We need the screw of a linear actuator. It doesn't turn; a plastic nut spins round it and moves it 19.05 mm.

The nut has a 3/8-40 Acme thread at basic size and lies between 44 and 70 mm behind the mounting face. At full extension the screw's front end stands at 15.05. Its tail must then still show at least 8 mm behind the motor's rear face, which is at 79, so that a fitter can read the position. At home nothing may reach beyond 120.

In front, the screw joins a rod. The rod's stub enters 11 mm: first a 5.98 mm pilot, 2.5 long, then M5. A steel washer with a 6.4 bore is clamped between the two, at 2.5 N m and with high-strength threadlocker. The pair must stay in line.

Thrust is 500 N moving, 890 N at rest and 1,440 N in a stall; it pulls up to 470 N when homing. The nut warms to 84 °C and all play must come off your part. 1,000 a year, greased.

Length comes first: 73.3 mm. At full extension the tail ends at 88.35, so 9.35 show; at home it reaches 107.4. The nut stays full of thread throughout.

I turn it from 303 stainless, which needs no plating that would fill so fine a thread. The nut is at basic size, so the clearance is cut here: the crests are 9.465 across, the roots 8.77, and the flanks have 0.05 along the axis. That leaves room for the plastic to grow when warm.

The front end has a 6 mm pilot bore, 4.5 deep, then M5 to 12.5, drilled to 15. The pilot keeps rod and screw in line, which the thread alone wouldn't. Round it 1.4 mm of steel remain under the thread's roots.

Thrust goes through the end face, not the M5. Between its chamfers that face has 18.5 mm². Tightened to 2.5 N m, the M5 clamps it with about 2,500 N, or 135 MPa. Thrust adds 48 MPa at 890 N and 78 in a stall, so the face bears up to 213; annealed 303 yields at about 240. A 1 mm chamfer finishes the tail.

The model, in FreeCAD:

```python
"""Lead screw, built from its front end (z = 0) toward its tail (+Z). SCREW_X is that end's distance behind the mounting face when the screw is 0.85 short of full extension."""

import FreeCAD as App
import Part
from FreeCAD import Vector
from math import radians, tan

LEAD_IN = 0.3
HOUSING_L = 46
TAP_DRILL = {2.5: 2.05, 3: 2.5, 4: 3.3, 5: 4.2, 6: 5}
SHEET_T, STATOR_SHEETS = 0.5, 44  # the thickness includes the strip's bonding varnish
STACK_L = SHEET_T * STATOR_SHEETS
BELL_L = 11
SLEEVE_OUT = 17.5
SCREW_D, LEAD, SCREW_TAIL, TAIL_CHAMFER = 9.525, 0.635, 10.2, 1  # 3/8-40 Acme; cut, not rolled
GROOVE_ANGLE, BACKLASH, CREST_PLAY, ROOT_PLAY = 29, 0.05, 0.06, 0.12  # the running clearance comes off the screw: along its flanks, and off both diameters
EXTENDED = 18.2
SPLINE_L = 50
STUB_D = 5
STUB_PILOT_D = 6
SOCKET_L, SOCKET_THREAD_L, SOCKET_DRILL_L = 4.5, 12.5, 15  # depths in the screw's end
STOP_T = 1.6
STATOR_X = HOUSING_L
BELL_X = STATOR_X + STACK_L
REAR_X = BELL_X + BELL_L
SPLINE_X = -SLEEVE_OUT - EXTENDED
STOP_X = SPLINE_X + SPLINE_L
SCREW_X = STOP_X + STOP_T
SCREW_L = REAR_X + SCREW_TAIL - SCREW_X
CREST_D, NUT_CORE_D = SCREW_D - CREST_PLAY, SCREW_D - LEAD
GROOVE_DEPTH = (CREST_D - NUT_CORE_D + ROOT_PLAY) / 2
GROOVE_ROOT = round(LEAD / 2 + BACKLASH - (LEAD / 2 + ROOT_PLAY) * tan(radians(GROOVE_ANGLE / 2)), 3)


def half_section(points):
    """A lathe profile of (radius, z) points, to be revolved about Z."""
    corners = [Vector(r, 0, z) for r, z in points]
    return Part.Face(Part.makePolygon(corners + corners[:1]))


outside, bore, tapped, core = CREST_D / 2, STUB_PILOT_D / 2, STUB_D / 2, TAP_DRILL[STUB_D] / 2
root, mouth = outside - GROOVE_DEPTH, outside + 0.05
flare = (mouth - root) * tan(radians(GROOVE_ANGLE / 2))
section = half_section([(root, -GROOVE_ROOT / 2), (mouth, -GROOVE_ROOT / 2 - flare), (mouth, GROOVE_ROOT / 2 + flare), (root, GROOVE_ROOT / 2)])
helix = Part.makeHelix(LEAD, LEAD, outside)
turn = Part.Wire(helix).makePipeShell([section.OuterWire], True, True)

screw = half_section([(bore + LEAD_IN, 0), (outside - LEAD, 0), (outside, LEAD), (outside, SCREW_L - TAIL_CHAMFER), (outside - TAIL_CHAMFER, SCREW_L), (0, SCREW_L),
                      (0, SOCKET_DRILL_L + core / tan(radians(70))), (core, SOCKET_DRILL_L), (core, SOCKET_THREAD_L), (tapped, SOCKET_THREAD_L),
                      (tapped, SOCKET_L + (bore - tapped) / tan(radians(70))), (bore, SOCKET_L), (bore, LEAD_IN)]).revolve(Vector(0, 0, 0), Vector(0, 0, 1), 360)
screw = screw.cut([turn.translated(Vector(0, 0, k * LEAD)) for k in range(-1, int(SCREW_L / LEAD) + 2)])

result = screw
Part.show(result)
```
